- A small lid over an inspection window, through which a fitter reaches the fork of a robot's cable harness.
- The window is 40 × 20 mm, in a flat, painted steel cover 3 mm thick.
- Four M4 threads surround it on a 48 × 28 mm rectangle with the same centre. They take button heads 7.6 mm across.
- Splashes and grinding dust from above; liquid sealant goes under the lid.
- No load but a hand leaning on it.
- One per robot, 4,000 a year.

A flat lid is enough, since the cover is flat and the sealant fills the joint. I cut it by laser from 3 mm DC01, which stays flat between screws 48 mm apart.

It measures 60 × 40 mm, so it overlaps the window by 10 mm on every side. That gives the sealant a broad seat, and leaves 6 mm from each screw's centre to the edge, where the button head needs 3.8 mm. The holes are 4.5 mm, loose enough for four M4 screws to start by hand. The corners have a 4 mm radius. The plate is symmetrical, so it cannot go on the wrong way round.

CAD program (CadQuery, mm):

```python
"""Turret hatch."""

import cadquery as cq

CLEAR = {3: 3.4, 4: 4.5, 5: 5.5, 6: 6.6, 8: 9, 10: 11, 16: 18}

SHEET_T = 3

result = (
    cq.Workplane("XY")
    .box(60, 40, SHEET_T, centered=(True, True, False))
    .edges("|Z")
    .fillet(4)
    .cut(
        cq.Workplane("XY")
        .rarray(48, 28, 2, 2)
        .circle(CLEAR[4] / 2)
        .extrude(SHEET_T)
    )
)
```
